Needed: 360 a year, six to a machine. The part ties the two side plates of a slat conveyor together and carries the two tracks on which the chain slides.

- Datum: the conveyor's centreline and the underside of the tracks.
- The side plates are 5 mm thick, with inner faces 90 mm apart. An M5 × 12 screw comes through each, 8 mm below the datum level.
- The tracks are 16 mm wide, centred 29 mm to each side. Each is held from above by an M4 screw that reaches 12 mm below the datum level.
- The chain's middle rib runs 7 mm above the datum level, and the returning chain passes 55 mm below it.
- Load: up to about 35 N from chain and full bottles.
- Splashes of syrup, wiped down.

With 35 N on a 90 mm span, strength decides nothing. What matters is that the length is true, because it sets the distance between the side plates, and that the top is flat for the tracks.

Square aluminium bar gives both with one saw cut at each end. I take 16 mm square: it is as wide as the tracks, and the side screws, 8 mm down, land in the middle of its end. A round bar would need flats milled for the tracks.

Each end has an M5 thread 10 mm deep. The 12 mm screw uses 7 mm of it after the side plate. Two M4 threads go right through at ±29 mm, so the 12 mm of track screw can't bottom and the tap has a free way out. At 360 a year a drilling jig pays, and it places all four threads.

CAD program (CadQuery, mm):

```python
"""Upper spacer. The origin is the middle of the bar, on the conveyor's centreline and 8 mm below the underside of the tracks; y runs across the conveyor, z up."""

import cadquery as cq

BEAM_W = 100
SIDE_T = 5
BEAM_IN = BEAM_W / 2 - SIDE_T
SPACER = 16
STRIP_Y = 29

result = (
    cq.Workplane("XY")
    .box(SPACER, 2 * BEAM_IN, SPACER)
    .faces("<Y").workplane(origin=(0, 0, 0)).hole(5, 10)
    .faces(">Y").workplane(origin=(0, 0, 0)).hole(5, 10)
    .faces(">Z").workplane(origin=(0, 0, 0))
    .pushPoints([(0, -STRIP_Y), (0, STRIP_Y)])
    .hole(4)
)
```
